We need the intermediate shaft for the traverse drive of a gantry loader. A belt pulley turns it, and it turns a gear pinion.

Measure from the inner face of the front bearing plate, positive toward the pulley:
- 6205 bearings (25 x 52 x 15) fill 0 to 15 and -140 to -125.
- The pinion, bore 25, fills -125 to -91. Its pitch radius is 40 mm.
- The pulley's hub, bore 25, fills 15 to 58, with the belt's middle at 41.

Pinion and pulley both have keyways for 8 x 7 keys. Peak torque is 58 N m in both directions, at up to 860 rpm. The belt pulls with 1,200 N in all, the gear teeth push with 1,500 N. The pulley must come off without opening the gear case. 120 a year.

The positions along the axis leave one free zone, from -91 to 0. I make it a 32 mm collar: the pinion seats on one end and the front bearing on the other.

Everything else is 25 mm. The bearing and pinion seats are 25.01 for a light press. The pulley's seat is 24.98, so the front bearing slides over it and the pulley comes off by hand.

Bending stress is worst at the pinion's keyway: about 39 N m over 1,250 mm³, or 31 N/mm². C45 needs no hardening for that. Each key seat is 28 long and 4 deep. The key's flank in the hub sees 58 N m / 12.5 mm over 60 mm², about 77 N/mm².

The shaft is turned from bright bar. Both key seats lie in line, so they are milled without turning it, and the journals are ground in one holding. It ends at 57, 1 mm inside the pulley's hub, so a washer on an M8 screw clamps the pulley and not the shaft.

The part in CadQuery (millimetres):

```python
"""Countershaft."""

import math
import cadquery as cq

B6205 = (25, 52, 15)
COUNTERSHAFT = ((25.01, -140, -91), (32, -91, 0), (25.01, 0, 15), (24.98, 15, 57))
COUNTERSHAFT_KEYS = (-108, 38)
KEY_8 = (8, 7, 4, 28)
PITCH = 1.25  # M8
TAP_DRILL = 6.8
BREAK = 0.5  # lead-in chamfer on turned edges


def key_seats(d, key, heights):
    width, _, deep, length = key
    floor = d / 2 - deep
    return (
        cq.Workplane("YZ", origin=(floor, 0, 0))
        .pushPoints([(0, z) for z in heights])
        .slot2D(length, width, 90)
        .extrude(d - floor)
    )


def tap_blind(z, m, depth):
    """A thread of that depth, with two pitches of drilled hole under it."""
    r = TAP_DRILL / 2
    bottom = z - depth - 2 * PITCH
    return (
        cq.Workplane("XZ")
        .polyline([
            (0, z),
            (m / 2, z),
            (m / 2, z - depth),
            (r, z - depth),
            (r, bottom),
            (0, bottom - r / math.tan(math.radians(59))),
        ])
        .close()
        .revolve(360, (0, 0), (0, 1))
    )


(d1, z0, z1), (d2, _, z2), (d3, _, z3), (d4, _, z4) = COUNTERSHAFT

shaft = (
    cq.Workplane("XZ")
    .polyline([
        (0, z0),
        (d1 / 2 - BREAK, z0),
        (d1 / 2, z0 + BREAK),
        (d1 / 2, z1),
        (d2 / 2 - BREAK, z1),
        (d2 / 2, z1 + BREAK),
        (d2 / 2, z2 - BREAK),
        (d2 / 2 - BREAK, z2),
        (d3 / 2, z2),
        (d3 / 2, z3),
        (d4 / 2, z3),
        (d4 / 2, z4 - BREAK),
        (d4 / 2 - BREAK, z4),
        (0, z4),
    ])
    .close()
    .revolve(360, (0, 0), (0, 1))
    .cut(key_seats(B6205[0], KEY_8, COUNTERSHAFT_KEYS))
    .cut(tap_blind(z4, 8, 18))
)

result = shaft
```
